Trigger plugs push onto small blades on top of a power module, and each blade passes the pulse to an inside lead. Datum: blade centre line, tip at z = 0, sizes in mm.

- The exposed part fits an IEC 61210 receptacle: 2.8 × 0.8, detent hole 1.8 below the tip, bevelled lead-in. It stands free for 7.5.
- An insulating block 5 deep and 3.2 high, centred at z = −14, spaces the blades 4 apart in each pair, flat faces toward each other. Hard resin later surrounds block and blade up to z = −10.7.
- The lead is soldered from above, 5.5 to one side of the centre line, at z = −14, in the plane of the blade.
- Plug force 53 N, on or off; pulses of 1 A.

Four go into each module, so 800,000 a year.

Brass is stiff enough for a plug blade and blanks well; tin serves both the contact and the solder. The part is a flat L, pierced and blanked from 0.8 mm strip, with no bends.

The 2.8 mm blade has a 1.2 mm hole 1.8 mm from the tip. That is its weakest section: 53 / (1.6 × 0.8) = 41 MPa. At the tip the corners are cut, and 12° bevels, ground after blanking, thin the last 0.8 mm.

The lower end turns into a tail 1.6 mm wide that reaches 5.5 mm from the centre line. Its end stands 3 mm outside the block, open from above for the soldering iron. The tail also anchors the blade: a pull bears on about 3 mm² of its upper edge, roughly 18 MPa, and a push on the longer lower edge. A second 1.2 mm hole inside the block lets the plastic flow through and lock the tab until the resin has set.

The part in build123d (millimetres):

```python
"""Control tab. A pierced blade along y with a bevelled tip; its lower hole and its solder tail key it in the block (CARRIER).
The origin is on the blade's centre line at the block's mid-height, so the tip, the brief's z = 0, is at y = 14 here.
REST_Z, CARRIER_Z and TAB_TOP are heights above the module's underside."""

from math import radians, tan
from build123d import *

REST_Z = 13.4
TAB_W = 2.8
TAB_T = 0.8
TAB_TOP = 29
TAB_HOLE, TAB_HOLE_DOWN, TAB_CUT, TAB_LEAD, TAB_ANGLE = 1.2, 1.8, 0.5, 0.8, 12
TAB_BEVEL = TAB_LEAD * tan(radians(TAB_ANGLE))
TAIL_W = 1.6
TAIL_L = 5.5
KEY_UP = 0.5
CARRIER_H = 3.2
CARRIER_Z = REST_Z + CARRIER_H / 2
TAB_L = TAB_TOP - CARRIER_Z
TAB = [(-TAB_W / 2, -TAIL_W / 2), (TAIL_L, -TAIL_W / 2), (TAIL_L, TAIL_W / 2), (TAB_W / 2, TAIL_W / 2),
       (TAB_W / 2, TAB_L - TAB_LEAD), (TAB_W / 2 - TAB_CUT, TAB_L), (TAB_CUT - TAB_W / 2, TAB_L), (-TAB_W / 2, TAB_L - TAB_LEAD)]

with BuildPart() as tab:
    with BuildSketch() as blade:
        Polygon(*TAB, align=None)
        fillet(blade.vertices().sort_by(Axis.Y)[:4], TAB_T / 2)
        with Locations((0, TAB_L - TAB_HOLE_DOWN), (0, KEY_UP)):
            Circle(TAB_HOLE / 2, mode=Mode.SUBTRACT)
    extrude(amount=TAB_T / 2, both=True)
    with BuildSketch(Plane.YZ):
        Polygon((TAB_L, TAB_T / 2 - TAB_BEVEL), (TAB_L, TAB_T / 2), (TAB_L - TAB_LEAD, TAB_T / 2), align=None)
        mirror(about=Plane.XZ)
    extrude(amount=TAB_W, both=True, mode=Mode.SUBTRACT)

result = tab.part
```
